The hub carries a robot's two sprocket discs on the gearmotor's output shaft. All distances run outward from the gearmotor's mounting face.

- Shaft: 5 mm in diameter with a flat, 4.5 mm across it; it ends at 14.5 mm, in a 0.6 mm × 45° chamfer.
- The side wall's outer face is at 2 mm.
- Discs: 2 mm thick, bore 8.0 mm, lying at 19 to 21 and 38 to 40 mm. Both must be centred. Three M3 screws on a 9.5 mm radius hold the inner one; their heads are 5.5 mm across.
- The track covers everything beyond 9.5 mm, so a key can reach the hub only between wall and track.
- It must come off for repair and go back in the same place without measuring.
- Stalled motor: 0.93 N m, with 44 N across the shaft at 29.5 mm.
- 2,000 a year, two per robot.

To go back in the same place, the hub needs a stop. I make the bore blind, 12 mm deep, so that the shaft's end meets its floor. The flange face then lies at 19 mm, where the first disc sits.

It is turned from 6061-T6 bar, light and strong enough: with half the pull on the outer disc, the pilot sees about 9 MPa. The boss is 13 mm in diameter and 16.5 mm long with its flange, and stops 0.5 mm short of the wall. The 26 × 2 mm flange takes the three screws, whose heads just clear the boss. Beyond it a 7.95 mm pilot, 21 mm long, centres both discs.

Two M4 threads for set screws stand 120° apart, 7 mm from the mounting face, in the gap between wall and track. One screw bears on the shaft's flat, so the torque does not rest on friction alone. The bore is drilled at 4.8 mm and reamed to 5 mm for all but its last 0.5 mm.

CAD program (CadQuery, mm):

```python
"""Drive hub. The flange's face is z = 0; the blind bore takes the gearmotor's 5 mm D shaft."""

import math
import cadquery as cq

SHEET = 2
M4 = 4
M3_CLEAR = 3.4
LEAD_IN = 0.3
FIT_PLAY = 0.05
INNER_X = 60
SHAFT_D = 5
SHAFT_FLAT = 2
SHAFT_LENGTH = 14.5
TRACK_X = 89.5
KNUCKLE_STEP = 4.75
WINDOW_X = 2 * KNUCKLE_STEP
DISC_GAP = 2 * WINDOW_X - SHEET
WHEEL_WIDTH = DISC_GAP + 2 * SHEET
SPROCKET_BOLT_R = 9.5
SPROCKET_BORE = 8
DRIVE_HUB_D, DRIVE_FLANGE_D, DRIVE_FLANGE, DRIVE_HUB_LENGTH = 13, 26, 2, 16.5
DRIVE_PILOT_D = SPROCKET_BORE - FIT_PLAY  # it centres both discs
DRIVE_BORE = DRIVE_HUB_LENGTH - (TRACK_X - WHEEL_WIDTH / 2 - INNER_X - SHAFT_LENGTH)  # the shaft's end on its floor lines the sprocket up with the wheels
DRIVE_DRILL, REAMER_SHORT = SHAFT_D - 0.2, 0.5
SET_SCREW_AT = 12
SET_SCREWS = [(0, SHAFT_FLAT), (120, SHAFT_D / 2)]  # angle, and radius of the tip: one on the flat, one on the round


def toward(start, distance, degrees):
    return (start[0] + distance * math.cos(math.radians(degrees)), start[1] + distance * math.sin(math.radians(degrees)))


hub = (
    cq.Workplane("XY")
    .circle(DRIVE_HUB_D / 2)
    .extrude(-DRIVE_HUB_LENGTH)
    .union(cq.Workplane("XY").circle(DRIVE_FLANGE_D / 2).extrude(-DRIVE_FLANGE))
    .union(cq.Workplane("XY").circle(DRIVE_PILOT_D / 2).extrude(WHEEL_WIDTH))
    .faces("<Z or >Z")
    .edges()
    .chamfer(LEAD_IN)
)
hub = (
    hub.faces("<Z")
    .workplane(origin=(0, 0, 0))
    .hole(DRIVE_DRILL, DRIVE_BORE)
    .faces("<Z")
    .workplane(origin=(0, 0, 0))
    .cskHole(SHAFT_D, SHAFT_D + 2 * LEAD_IN, 90, DRIVE_BORE - REAMER_SHORT)
)
hub = hub.cut(
    cq.Workplane("XY")
    .polarArray(SPROCKET_BOLT_R, 0, 360, 3)
    .circle(M3_CLEAR / 2)
    .extrude(-DRIVE_FLANGE)
)
for angle, _ in SET_SCREWS:
    plane = cq.Plane(origin=(0, 0, -SET_SCREW_AT), normal=(*toward((0, 0), 1, angle), 0))
    hub = hub.cut(cq.Workplane(plane).circle(M4 / 2).extrude(DRIVE_HUB_D))

result = hub
```
